- Carries the left end of an ionizing bar on a machine and lets users set its aim by ±25°, held by friction.
- Datum: the aiming axis at the end cap's outer face; x back, z up, y outward along the bar.
- Cap: a 14.7 mm trunnion stands out 2.8 mm. An M4 clamp screw at x = −11, z = 0 passes an arc slot in the cap into a plate behind it.
- The cap's nose is a half round of 11.5 mm radius, centred at x = −25.5. An air fitting 11.5 mm across may stand out there, and swings with it.
- The back of cap and bar is a half round of the same radius, centred at x = 3.5, so it comes no farther than 15 mm behind the axis at any aim.
- The cap's upper edge has an index notch 3 mm wide at x = −12.5, z = 11.5. With the nose 25° up it comes to x = −6.5, where the bracket needs a mark.
- Machine, either: a rear face with two M4 holes 23 mm apart in z; or a flat plate below, with an M4 thread at x = −10.5, y = 14, that reaches 3.5 mm under the cap. Allow ±3 mm along y.
- Load: the whole bar, 7.4 N, hung at the nose, 37 mm from the axis and shared by two ends.
- Room: 30 mm behind the axis, 35 mm above and below, 70 mm outward.
- 3,000 a year.

Two machine types would mean two brackets, so this one has two feet: a rear one 5 mm thick and a sole 4 mm thick. Moulding gives both, with the hub, in one piece; glass-filled PA6 is stiff and tough enough to be bolted down.

- **Hub:** a 15 mm bore turns on the trunnion. The hub and a pad round the clamp hole stand 1 mm proud of the side plate, so the clamping force goes there.
- **Friction:** this end takes 7.4 × 0.037 / 2 = 0.137 N·m. With two faces at 11 mm radius and 0.2 friction, the screw needs 0.137 / (2 × 0.011 × 0.2) = 31 N.
- **Height:** at 25° the nose drops 25.5 × sin 25° + 11.5 = 22.3 mm. The sole is 24 mm below the axis, so the cap clears the plate.
- **Front edge:** it stops 14.5 mm ahead of the axis. The tilted fitting comes no closer than 25.5 × cos 25° − 5.75 = 17.4 mm.
- **Slots:** 4.5 × 11 mm, they let an M4 screw shift ±3.5 mm.

A tab reaches over the bar's back.

The model, in CadQuery:

```python
"""Left bracket. Outward along the bar is -Y here; x and z are as in the brief."""

from math import radians, tan
import cadquery as cq

DRAFT, LEAST_DRAFT = 1, 0.6
PIVOT_D = 15
CLAMP_R = 11
BRACKET_GAP, BRACKET_FACE, FOOT_OUT = 1, 5.5, 21
FRONT, REACH, FOOT_W, FOOT_T, SOLE_T = 14.5, 24, 32, 5, 4
SLOT_W, SLOT_L, SLOT_Y, SLOT_PITCH = 4.5, 11, 13.5, 23  # for M4
SOLE_SLOTS, SOLE_END = (-10.5, 9.5), 14
TAB_X, TAB_L, TAB_W, TAB_T = 15.3, 10, 7.5, 6.5
INDEX_AT, INDEX_D = (-6.5, -3.2), 1.6


def inside():
    return cq.Workplane("XZ", origin=(0, -BRACKET_GAP, 0))


def bracket_outline():
    half, corner = FOOT_W / 2, 7
    return (
        inside()
        .moveTo(-FRONT, -REACH)
        .lineTo(SOLE_END, -REACH)
        .lineTo(REACH, -half)
        .lineTo(REACH, half)
        .lineTo(corner - FRONT, half)
        .tangentArcPoint((-FRONT, half - corner), relative=False)
        .close()
    )


def rear_foot_pockets():
    rows = (-SLOT_PITCH / 2, SLOT_PITCH / 2)
    depth = FOOT_T - 1.6
    arm = (14 + TAB_W) / 4
    # local x is Z, local y is Y, and the pockets go in along -X
    return (
        cq.Workplane("ZY", origin=(REACH, 0, 0))
        .moveTo(0, -12)
        .rect(14, 13.5)
        .extrude(depth, taper=DRAFT)
        .pushPoints([(-arm, -11), (arm, -11)])  # either side of the tab's root
        .rect((14 - TAB_W) / 2, 15.5)
        .extrude(depth, taper=DRAFT)
        .pushPoints([(z, -4.8) for z in rows])
        .rect(5.5, 3.2)
        .extrude(depth, taper=DRAFT)
        .moveTo(0, 2.5)
        .rect(TAB_W - 3, TAB_L + 1.5)
        .extrude(REACH - TAB_X - 2, taper=DRAFT)
        .pushPoints([(z, -SLOT_Y) for z in rows])
        .slot2D(SLOT_L + 0.2, SLOT_W + 0.2, 90)
        .extrude(FOOT_T, taper=DRAFT)
    )


def side_foot_slots():
    return (
        cq.Workplane("XY", origin=(0, 0, -REACH))
        .pushPoints([(x, -SLOT_Y) for x in SOLE_SLOTS])
        .slot2D(SLOT_L + 0.2, SLOT_W + 0.2, 90)
        .extrude(SOLE_T + 0.5, taper=DRAFT)
    )


back = cq.Workplane("YZ", origin=(REACH, 0, 0))
sole = cq.Workplane("XY", origin=(0, 0, -REACH))

plate = (
    bracket_outline()
    .extrude(BRACKET_FACE - BRACKET_GAP, taper=DRAFT)
    .faces("<Y")
    .edges()
    .fillet(0.8)
)

rear_foot = (
    inside()
    .moveTo(REACH, 0)
    .rect(2 * FOOT_T, FOOT_W)
    .extrude(FOOT_OUT - BRACKET_GAP, taper=LEAST_DRAFT)
    .faces("<Y")
    .edges("<Z or >Z")
    .fillet(5)
    .copyWorkplane(back)
    .split(keepBottom=True)
)

side_foot = (
    inside()
    .moveTo((SOLE_END - FRONT) / 2, -REACH)
    .rect(SOLE_END + FRONT, 2 * (SOLE_T + (SLOT_Y - BRACKET_GAP) * tan(radians(LEAST_DRAFT))))
    .extrude(FOOT_OUT - BRACKET_GAP, taper=LEAST_DRAFT)
    .faces("<Y")
    .edges("<X or >X")
    .fillet(4)
    .copyWorkplane(sole)
    .split(keepTop=True)
)

recess = (
    bracket_outline()
    .offset2D(-2)
    .extrude(2.2)
    .cut(inside().moveTo(REACH, 0).rect(2 * FOOT_T, 2 * REACH).extrude(2.2))
)

# the hub bears on the end cap
hub_plane = cq.Workplane("ZX", origin=(0, 1 - BRACKET_FACE, 0))
hub = hub_plane.circle(PIVOT_D / 2 + 2).extrude(BRACKET_FACE - 1, taper=DRAFT)
hub_arm = (
    cq.Workplane("ZX", origin=(0, 1 - BRACKET_FACE, 0))
    .moveTo(0, -(FRONT - 0.3) / 2)
    .rect(8, FRONT - 0.3)
    .extrude(BRACKET_FACE - 1, taper=DRAFT)
)

# reaches over the bar's back
tab = (
    cq.Workplane("ZX", origin=(0, 1 - BRACKET_FACE, 0))
    .moveTo(0, TAB_X + TAB_T / 2)
    .rect(TAB_W, TAB_T)
    .extrude(BRACKET_FACE - 1 + TAB_L, taper=DRAFT)
    .faces(">Y")
    .edges(">X")
    .chamfer(3.8)
)

# index dot
index_dot = (
    cq.Workplane("XY", origin=(*INDEX_AT, FOOT_W / 2))
    .circle(INDEX_D / 2)
    .extrude(-0.25)
)

outward = cq.Vector(0, -1, 0)
pivot = cq.Solid.makeCone(PIVOT_D / 2, PIVOT_D / 2 + 0.1, BRACKET_FACE, cq.Vector(0, 0, 0), outward)
clamp_hole = cq.Solid.makeCone(2.1, 2.2, BRACKET_FACE, cq.Vector(-CLAMP_R, 0, 0), outward)

result = (
    plate.union(rear_foot)
    .union(side_foot)
    .cut(recess)
    .union(hub)
    .union(hub_arm)
    .union(tab)
    .cut(rear_foot_pockets())
    .cut(side_foot_slots())
    .cut(index_dot)
    .cut(cq.Workplane(obj=pivot))
    .cut(cq.Workplane(obj=clamp_hole))
)
```
